The coloured upper half of a robotic mower's hood. The hood floats, so that a knock shifts it by a few millimetres and a sensor sees it. Datum: ground under the drive axle's middle, nose −y, mm.
- Four rubber posts with M5 studs, 8 mm long: (±135,−203), (±70,111), top z 148.
- Lower hood half, screwed from below: (±137,−150,153), (±137,−255,134), (±84,−320,116). Its seam with this part falls from z 95 at y −105 to 84 at the nose, and steps up to 101 there between x ±45.
- Charging port frame: 86 wide, in the nose above z 126; screws (±9,−283,152).
- Sensor magnet, 6×3: underside at (72,−40,177).
- Wheels: 190 across, axle z 95, |x| 138–176; no contact in a knock.
- Console stands through the top: 96 wide at y 57, 114 at y 24, 119 over the ends of its hinge pins at y 14 (z 196), narrowing to 84 at y −167.
- Stay within x ±190, y 160 to −390, z 240.
- Full sun and rain, brand colours, visible all round; 20,000 a year.

A visible, curved skin with mounts inside it suits injection moulding in a finely grained tool. ASA, coloured through, holds its colour in the sun without paint.

The wall is 2.5 mm. Screws, inserts and magnet sit in bosses that hang from the roof to the heights of their neighbours. Each boss is cored right up to the wall, so no solid lump forms under the outer face. But the rings that remain are 2.1 to 2.9 mm thick at the root, and over about 1.5 mm, 60% of the wall, they draw sink marks. So a groove 0.8 mm deep and about 2 mm wide runs in the inner face round each root and takes away some of the plastic that would shrink there; the grain outside hides what is left, where a polish would show it. The groove leaves 1.7 mm of wall, with under half the strength in bending, so the first mouldings must show that the long bosses over the rear posts stand repeated knocks. The post bosses have 6 mm holes for M5 inserts, since thread cut in plastic would wear each time a post is changed.

Wheel arches of 105 mm radius leave 10 mm round the tyres for the hood's movement. The console opening clears its contents all round for the same reason. The gap is least at the hinge pins, 2.8 mm on each side, where a harder sideways knock ends. That opening takes away much of the roof, so its edge turns down in a lip about 10 mm deep, which stiffens it.

The lower edge follows the seam toward the nose, where the lower half takes over.

CAD program (CadQuery, mm):

```python
"""Shell."""

import math
import cadquery as cq

SHELL_WALL = 2.5
SINK_GROOVE = 0.8  # depth of the groove in the inner face round each boss, against sink marks
DRAFT, LEAST_DRAFT = 1.0, 0.6  # degrees
LEAN = math.tan(math.radians(DRAFT))
SIDES = (1, -1)  # the mower's left and right
FOOT_Z = 20
CENTRE = [(0, 141, 20), (0, 137, 116), (0, 132, 190), (0, 79, 206), (0, 7, 203), (0, -50, 201), (0, -97, 198), (0, -134, 196), (0, -179, 193), (0, -239, 185), (0, -294, 172), (0, -347, 159), (0, -357, 129), (0, -360, 108), (0, -361, 102), (0, -366, 20)]
SPINE = [(78, 138, 20), (77, 134, 115), (77, 129, 187), (77, 77, 204), (77, 7, 201), (75, -51, 198), (73, -98, 195), (71, -134, 193), (68, -179, 190), (62, -239, 182), (55, -292, 168), (50, -343, 156), (50, -353, 128), (50, -356, 107), (50, -357, 101), (50, -362, 20)]
VALLEY = [(98, 136, 20), (97, 132, 114), (96, 126, 182), (96, 74, 202), (96, 5, 202), (97, -52, 195), (96, -99, 188), (93, -135, 185), (87, -181, 181), (78, -241, 170), (70, -285, 156), (62, -327, 144), (62, -336, 122), (62, -339, 105), (57, -356, 99), (57, -361, 20)]
LAMP_EDGE = [(105, 135, 20), (104, 131, 114), (103, 125, 180), (103, 73, 203), (103, 4, 205), (104, -53, 197), (103, -100, 187), (101, -136, 184), (96, -181, 180), (89, -241, 169), (83, -285, 155), (76, -327, 144), (76, -336, 120), (76, -340, 97), (72, -354, 90), (72, -359, 20)]
LAMP = [(122, 133, 20), (120, 129, 113), (119, 122, 176), (119, 72, 208), (119, 3, 212), (120, -55, 203), (119, -101, 186), (118, -137, 181), (115, -182, 176), (113, -241, 165), (110, -283, 153), (107, -322, 142), (108, -329, 118), (109, -333, 96), (111, -341, 90), (112, -347, 20)]
CREST = [(142, 130, 20), (140, 126, 111), (139, 118, 174), (139, 70, 210), (139, 2, 217), (140, -58, 208), (139, -105, 185), (137, -139, 177), (138, -183, 170), (139, -240, 158), (139, -278, 148), (138, -306, 139), (138, -313, 117), (139, -316, 98), (142, -323, 91), (144, -328, 20)]
SHOULDER = [(158, 126, 20), (155, 122, 109), (154, 112, 170), (155, 66, 206), (157, -1, 214), (158, -62, 206), (150, -107, 185), (143, -138, 176), (145, -182, 171), (146, -238, 159), (146, -276, 149), (146, -306, 139), (147, -314, 116), (148, -316, 98), (149, -317, 91), (151, -322, 20)]
CHEEK = [(166, 121, 20), (163, 117, 105), (161, 105, 164), (162, 61, 200), (163, -1, 210), (164, -59, 199), (159, -104, 173), (149, -138, 170), (151, -183, 165), (154, -231, 153), (157, -266, 141), (158, -289, 129), (160, -297, 111), (161, -299, 98), (162, -300, 90), (165, -303, 20)]
FLANK = [(170, 114, 20), (168, 111, 101), (166, 98, 157), (166, 56, 192), (166, -1, 203), (166, -57, 187), (165, -103, 156), (152, -138, 159), (155, -183, 154), (158, -224, 142), (161, -254, 132), (164, -268, 118), (166, -272, 105), (167, -273, 97), (168, -274, 90), (171, -275, 20)]
HEM = [(171, 100, 20), (171, 98, 24), (171, 86, 28), (171, 52, 30), (171, -1, 30), (171, -57, 30), (169, -103, 30), (164, -138, 30), (167, -183, 30), (168, -220, 30), (169, -245, 30), (170, -254, 29), (170, -257, 27), (170, -258, 25), (170, -259, 23), (171, -260, 20)]
RAILS = [CENTRE, SPINE, VALLEY, LAMP_EDGE, LAMP, CREST, SHOULDER, CHEEK, FLANK, HEM]
PANELS = [(1, 2), (2, 3), (3, 4, 5), (5, 6), (6, 7, 8), (8, 9)]  # rails of each panel; creases lie between panels
AXLE_Z = 95
ARCH_R, ARCH_X = 105, 125
ARCH_TAIL = (110, 64)  # y, z of the shell's rear lower edge
SEAM_SLOPE = 0.042  # the seam between shell and skirt falls from the axle's height toward the nose
NOTCH = [(69, 80), (45, 101)]  # x, z: the seam steps up in the middle of the nose
SILL_X, SILL_TOE_X = 168.5, 171  # at the seam and at the skirt's lower edge
SILL_Y = (-70, -268)
SILL_Z = (103, 91)  # outer edge of the sill's ledge, rear and front
WINDOW = [(53, 72, 14), (63, 24, 0), (50, -182, 34)]  # opening for the console
WINDOW_PLANE, WINDOW_LIP = cq.Plane((0, 0, 200), (1, 0, 0), (0, -0.035, 1)), 11
TOWERS = [(137, -150, 153), (137, -255, 134), (84, -320, 116)]  # x, y, z where skirt and shell are screwed together
BUFFERS = [(135, -203), (70, 111)]  # the hood floats on four rubber buffers
BUFFER_H = 20
BUMP_AT, BUMP_Z = (72, -40), 177  # magnet that tells the hood's shift, straight over its sensor
PORT_HALF = 43
PORT_TOP_Y = -323
PORT_LOW_Z = 126
PORT_LUG_Z = 152
PORT_SCREWS = [(9, -283), (-9, -283)]
RIM_Z = 128
MAGNET_SEAT = 6.1  # for 6 x 3 magnets, glued
PILOT = {2.9: 2.3, 3.5: 2.8, 4.2: 3.4}  # cored holes for thread-forming screws


def both(half):
    """An outline from its left half."""
    return [*half, *((-p[0], *p[1:]) for p in reversed(half) if p[0])]


def pairs(spots):
    return [(side * x, y) for x, y in spots for side in SIDES]


def polar(radius, angle, about=(0, 0)):
    return (about[0] + radius * math.cos(math.radians(angle)), about[1] + radius * math.sin(math.radians(angle)))


def outline(points, radius=0.0, grow=0.0):
    """A polygon with round corners, grown all round. A third number of a point is that corner's own radius."""
    corners = [cq.Vector(p[0], p[1]) for p in points]
    turn = math.copysign(1, sum(a.cross(b).z for a, b in zip(corners, corners[1:] + corners[:1])))
    ends = []
    for k, corner in enumerate(corners):
        come, go = (corner - corners[k - 1]).normalized(), (corners[(k + 1) % len(corners)] - corner).normalized()
        out = cq.Vector(come.y + go.y, -come.x - go.x) * (turn / (1 + come.dot(go)))
        corner, r = corner + out * grow, points[k][2] if len(points[k]) > 2 else radius
        if not r:
            ends.append([corner])
            continue
        r = max(r + grow * turn * math.copysign(1, come.cross(go).z), 0.3)
        half = math.acos(come.dot(go)) / 2
        ends.append([corner - come * (r * math.tan(half)), corner + (go - come).normalized() * (r * (1 / math.cos(half) - 1)), corner + go * (r * math.tan(half))])
    edges = []
    for here, there in zip(ends, ends[1:] + ends[:1]):
        if len(here) == 3:
            edges.append(cq.Edge.makeThreePointArc(*here))
        edges.append(cq.Edge.makeLine(here[-1], there[0]))
    return cq.Wire.assembleEdges(edges)


def stack(points, radius, levels, plane=cq.Plane.XY()):
    """A solid through one outline at several levels: (height, grown by)."""
    wires = [outline(points, radius, grow).moved(cq.Location(plane) * cq.Location((0, 0, z))) for z, grow in levels]
    return cq.Solid.makeLoft(wires, True)


def peg(at, d, wide, narrow):
    """A boss: d across at one level, tapering to the other."""
    height = abs(narrow - wide)
    tip = d / 2 - height * math.tan(math.radians(LEAST_DRAFT))
    return cq.Solid.makeCone(d / 2, tip, height, cq.Vector(*at, wide), cq.Vector(0, 0, math.copysign(1, narrow - wide)))


def rail_points(rail, count=34):
    """Points along the clamped cubic B-spline of a rail, and the rail's last two points."""
    poles = [cq.Vector(p) for p in rail[:-2]]
    spans = len(poles) - 3
    knots = [0] * 3 + list(range(spans + 1)) + [spans] * 3
    points = []
    for k in range(count):
        t = spans * k / (count - 1)
        first = min(int(t), spans - 1)
        near = poles[first : first + 4]
        for level in (1, 2, 3):
            blend = []
            for m in range(4 - level):
                i = first + level + m
                share = (t - knots[i]) / (knots[i + 4 - level] - knots[i])
                blend.append(near[m] * (1 - share) + near[m + 1] * share)
            near = blend
        points.append(near[0])
    return points + [cq.Vector(p) for p in rail[-2:]]


def inset_net(net, inset):
    """The net of points moved inward by inset, with mitres at its creases."""
    moved = []
    for i, rail in enumerate(net):
        moved.append([])
        for j, point in enumerate(rail):
            across = [(net[k][j] - point) * (k - i) for k in (i - 1, i + 1) if 0 <= k < len(net)]
            along = [(rail[k] - point) * (k - j) for k in (j - 1, j + 1) if 0 <= k < len(rail)]
            normals = [b.cross(a).normalized() for a in across for b in along]
            mean = sum(normals, cq.Vector()).normalized()
            shift = mean * (inset * len(normals) / sum(mean.dot(n) for n in normals))
            moved[-1].append(point - cq.Vector(shift.x * (i > 0), shift.y, shift.z * (0 < j < len(rail) - 1 and i < len(net) - 1)))
    return moved


def hull(inset):
    """The hood's smooth body, lofted between its style lines."""
    net = inset_net([rail_points(rail) for rail in RAILS], inset)
    left = [
        cq.Wire.assembleEdges([
            cq.Edge.makeSpline(p[:-2], parameters=list(range(len(p) - 2))),
            cq.Edge.makeLine(p[-3], p[-2]),
            cq.Edge.makeLine(p[-2], p[-1]),
        ])
        for p in net
    ]
    right = [wire.mirror("YZ") for wire in left]
    panels = [[right[1], left[0], left[1]], [right[-1], left[-1]], *([side[k] for k in panel] for side in (left, right) for panel in PANELS)]
    faces = [face for rails in panels for face in cq.Solid.makeLoft(rails, len(rails) == 2).Faces()]
    feet = [edge for face in faces for edge in face.Edges() if abs(edge.positionAt(0.5).z - FOOT_Z) < 1e-4]
    soles = [cq.Face.makeFromWires(wire) for wire in cq.Wire.combine(feet, 1e-4)]
    return cq.Solid.makeSolid(cq.Shell.makeShell(faces + soles)).fix()


def sill(inset):
    """The flat flank ahead of each wheel, and its ledge."""
    ends = []
    for y, z, tuck in zip(SILL_Y, SILL_Z, (0, 1.5)):
        x, toe = SILL_X - tuck - inset, SILL_TOE_X - tuck - inset
        points = [(toe, y, 31), (x, y, z - inset * 0.3), (x - 24, y, z + 36 - inset * 0.3), (x - 24, y, 31)]
        ends.append(cq.Wire.makePolygon([cq.Vector(p) for p in points], close=True))
    return cq.Solid.makeLoft(ends, True)


def seam_z(y):
    return AXLE_Z + (y + ARCH_R) * SEAM_SLOPE


def under_shell():
    """All that lies below the shell's lower edge: tail, wheel arches, seam and the notch in the middle of the nose."""
    crown = [polar(ARCH_R, a, (0, AXLE_Z)) for a in (8, 90, 178)]
    tail_y, tail_z = ARCH_TAIL
    rest = [(-ARCH_R - 0.1, AXLE_Z), (-450, seam_z(-450)), (-450, -50), (230, -50), (230, tail_z), (tail_y, tail_z)]
    step = both([(NOTCH[0][0] + 8, NOTCH[0][1] - 7), NOTCH[1]])
    notch = (
        cq.Workplane("XZ", origin=(0, -332, 0))
        .placeSketch(cq.Sketch().polygon([*step, step[0]]).vertices(">Y").fillet(10))
        .extrude(118)
    )
    between_arches = cq.Workplane("XY", origin=(0, 0, RIM_Z)).box(2 * ARCH_X, 3 * ARCH_R, RIM_Z, centered=(True, True, False))
    return (
        cq.Workplane("YZ", origin=(-260, 0, 0))
        .moveTo(*crown[0])
        .threePointArc(crown[1], crown[2])
        .polyline(rest, includeCurrent=True)
        .close()
        .extrude(520)
        .cut(between_arches)
        .union(notch)
    )


def skin(inset):
    flank = sill(inset)
    return hull(inset).fuse(flank, flank.mirror("YZ"))


def port_seat(grow):
    """What the port frame takes out of the nose, seen from above and from the front."""
    above = stack(both([(PORT_HALF - 0.4, PORT_TOP_Y), (PORT_HALF + 0.6, PORT_TOP_Y - 80)]), 5, [(110, grow), (180, grow + 0.8)])
    front = stack(both([(PORT_HALF - 0.4, PORT_LOW_Z), (PORT_HALF + 0.6, PORT_LOW_Z + 80)]), 7, [(300, grow - 0.7), (420, grow + 0.8)], cq.Plane.XZ())
    return above.intersect(front)


def console_window():
    return stack(both(WINDOW), 0, [(-16, -0.9), (-3.2, 0), (6, 9)], WINDOW_PLANE)


def make_shell():
    lip = stack(both(WINDOW), 0, [(-WINDOW_LIP, 1.8), (6, 5.6)], WINDOW_PLANE)
    screws = [(side * x, y, z) for x, y, z in TOWERS for side in SIDES] + [(*at, PORT_LUG_Z) for at in PORT_SCREWS]
    mounts = [(*at, RIM_Z + BUFFER_H) for at in pairs(BUFFERS)]
    hung = [(x, y, z, d) for spots, d in ((screws, 7), (mounts, 10.5), ([(*BUMP_AT, BUMP_Z)], 9.5)) for x, y, z in spots]
    bosses = [peg((x, y), d + 2 * (230 - z) * LEAN * LEAST_DRAFT, 230, z) for x, y, z, d in hung]
    groove_floor = hull(SHELL_WALL - SINK_GROOVE)
    grooves = [groove_floor.intersect(peg((x, y), d + 5, z, 230)).Solids()[0] for x, y, z, d in hung]  # about 2 wide once the bosses stand in them

    cores = []  # for screws, M5 inserts and the magnet, each up to the wall
    ceiling = hull(SHELL_WALL)
    for spots, r, straight in ((screws, PILOT[3.5] / 2, 5), (mounts, 3, 9.5), ([(*BUMP_AT, BUMP_Z)], MAGNET_SEAT / 2, 3)):
        for x, y, z in spots:
            plumb = cq.Edge.makeLine(cq.Vector(x, y, z), cq.Vector(x, y, 230)).intersect(ceiling)
            roof = max(vertex.Z for vertex in plumb.Vertices()) - r / 3
            core = (
                cq.Workplane("XZ", origin=(x, y, 0))
                .polyline([(0, z - 1), (r, z - 1), (r, z + straight), (r - (roof - z - straight) * LEAN * LEAST_DRAFT, roof), (0, roof)])
                .close()
                .revolve(360, (0, 0, 0), (0, 1, 0))
            )
            cores.append(core.val())

    return (
        cq.Workplane(obj=skin(0))
        .cut(under_shell())
        .cut(cq.Workplane(obj=skin(SHELL_WALL).fuse(*grooves).cut(lip, *bosses)))
        .cut(cq.Workplane(obj=console_window()))
        .cut(cq.Workplane(obj=port_seat(0.3)))
        .cut(cq.Workplane(obj=cq.Compound.makeCompound(cores)))
    )


result = make_shell()
```
